A small stand holds a measuring instrument 270 mm long, 50 mm wide and 2.5 kg in weight above a classroom table, and this board is its top; 100 are needed a year. It rests on two upright legs of 19 x 56 mm section and 83 mm height, centred 141.5 mm to either side of its middle, and must take 100 N at midspan with no more than 0.5 mm of sag. When the loaded stand is shoved along the table, each leg joint sees about 520 N·mm, and for transport the stand drops into a hollow of 312 x 65 mm.

Planed pine strip of 19 mm is a stock section, so the shop only crosscuts and drills it. At 302 x 56 mm it covers the instrument with 16 mm to spare at each end, ends flush with the legs, and leaves 5 mm at each end of the hollow.

Sag under 100 N is 100 x 283³ / (48 x 9,000 x 32,000) = 0.16 mm. A 12 mm board would come to about 0.65 mm and be too thin for the joints.

Shoving tries to fold the legs, so each gets two 6 mm dowels, 16 mm apart. Their holes are 12 mm deep from underneath and leave 7 mm of wood above, so the dowels stay hidden.

Outside them, 36 mm apart and 10 mm from the edges, are 1.6 mm pilots for two 2 x 40 mm nails. These pass the board, reach 21 mm into the leg, and hold the joint while the glue sets.

The part in FreeCAD (millimetres):

```python
"""Bench top."""

import FreeCAD as App
import Part
from FreeCAD import Vector

BENCH_L = 302
BENCH_W = 56
BOARD_T = 19
LEG_X = (BENCH_L - BOARD_T) / 2
NAIL_PITCH = 36
NAIL_PILOT_D = 1.6
DOWEL_D = 6
DOWEL_PITCH = 16
TOP_DOWEL_HOLE = 12
NAIL_HOLES, DOWEL_HOLES = ([(s * LEG_X, k * pitch / 2) for s in (-1, 1) for k in (-1, 1)] for pitch in (NAIL_PITCH, DOWEL_PITCH))

top = Part.makeBox(BENCH_L, BENCH_W, BOARD_T, Vector(-BENCH_L / 2, -BENCH_W / 2, 0))
nails = [Part.makeCylinder(NAIL_PILOT_D / 2, BOARD_T + 2, Vector(x, y, -1)) for x, y in NAIL_HOLES]
dowels = [Part.makeCylinder(DOWEL_D / 2, TOP_DOWEL_HOLE + 1, Vector(x, y, -1)) for x, y in DOWEL_HOLES]
top = top.cut(nails + dowels)

result = top
Part.show(result)
```
